At the far end of a belt-driven axis the belt turns round a free wheel. This piece carries that wheel on the end of the rail.

Requirements, from the rail's end at the height of its top side slot (x outward, y up):
- Its front lies on the rail's side face, where one slot for M5 tee nuts runs along y = 0.
- The wheel's axle sits on an adjuster with a 13.8 mm round collar, 2.5 mm long. The collar turns about x = 18.5, y = -2.5. A 19 mm hexagon bears on the back of the piece and a 24 mm spacer on its front, and an axle screw clamps the piece between them.
- The belt pulls up to 210 N toward the rail, in the rail's middle plane, 10 mm in from the side face.
- Position and squareness come from the rail's sawn end, with no jig.
- It is the end stop for a carriage plate 3 mm thick, whose underside is at y = 12.5.
- It may cover no more than 45 mm of the rail.
- Dry indoor use; 200 a year.

The adjuster does the tightening, so this piece can stay fixed. It therefore has round screw holes, not slots. It is a 75 x 38 x 3 mm plate in 6061-T6, laser-cut and black anodised.

A 14 mm hole takes the collar with 0.2 mm of play. The plate is 0.5 mm thicker than the collar is long, so the hexagon and the spacer grip the plate itself.

Two holes at x = 1.5, y = -8 and 8 are reamed to 2.98 mm for pressed 3 mm pins. The pins touch the rail's end at x = 0. They square the plate and carry the pull straight into the rail.

Screw holes of 5.5 mm stand in two rows of three, at x = -30 and -10; the middle ones meet the slot. A row leaves 38 - 16.5 = 21.5 mm of metal. The belt's 210 N x 11.5 mm gives 75 MPa there.

The plate covers 38 mm of the rail and its top is at y = 19, above the carriage plate's 15.5.

CAD program (FreeCAD, mm):

```python
"""Idler plate. Origin at the rail's end, on the plate's back; the front, at z = 3, lies on the rail."""

import FreeCAD as App
import Part
from FreeCAD import Vector

PLATE_T, PLATE_CORNER = 3, 3
M5_HOLE = 5.5
GRID = 10
IDLER_PLATE_HEIGHT, IDLER_PLATE_REACH, IDLER_PLATE_OVERHANG = 38, 38, 37
IDLER_PLATE_SCREWS = (-30, -10)  # from the rail's end
IDLER_OUT, TENSIONER_HOLE = 18.5, 14
PIN_D = 3
PIN_SPACING = 16
PIN_HOLE, PIN_MOUTH = PIN_D - 0.02, 3.6  # reamed for a press fit
TENSIONER_THROW = 2.5
IDLER_PINS = [Vector(PIN_D / 2, s * PIN_SPACING / 2, PLATE_T) for s in (-1, 1)]

plate = Part.makeBox(
    IDLER_PLATE_REACH + IDLER_PLATE_OVERHANG,
    IDLER_PLATE_HEIGHT,
    PLATE_T,
    Vector(-IDLER_PLATE_REACH, -IDLER_PLATE_HEIGHT / 2, 0),
)
corners = [e for e in plate.Edges if abs(e.Length - PLATE_T) < 1e-6]
plate = plate.makeFillet(PLATE_CORNER, corners)

holes = [
    Part.makeCylinder(M5_HOLE / 2, PLATE_T, Vector(x, y, 0))
    for x in IDLER_PLATE_SCREWS
    for y in (-GRID, 0, GRID)
]
holes.append(Part.makeCylinder(TENSIONER_HOLE / 2, PLATE_T, Vector(IDLER_OUT, -TENSIONER_THROW, 0)))
for hole in holes:
    plate = plate.cut(hole)

down = Vector(0, 0, -1)
for pin in IDLER_PINS:
    plate = plate.cut(Part.makeCylinder(PIN_HOLE / 2, PLATE_T, pin, down))
    # 90 degree countersink: as deep as its radius
    plate = plate.cut(Part.makeCone(PIN_MOUTH / 2, 0, PIN_MOUTH / 2, pin, down))

result = plate
Part.show(result)
```
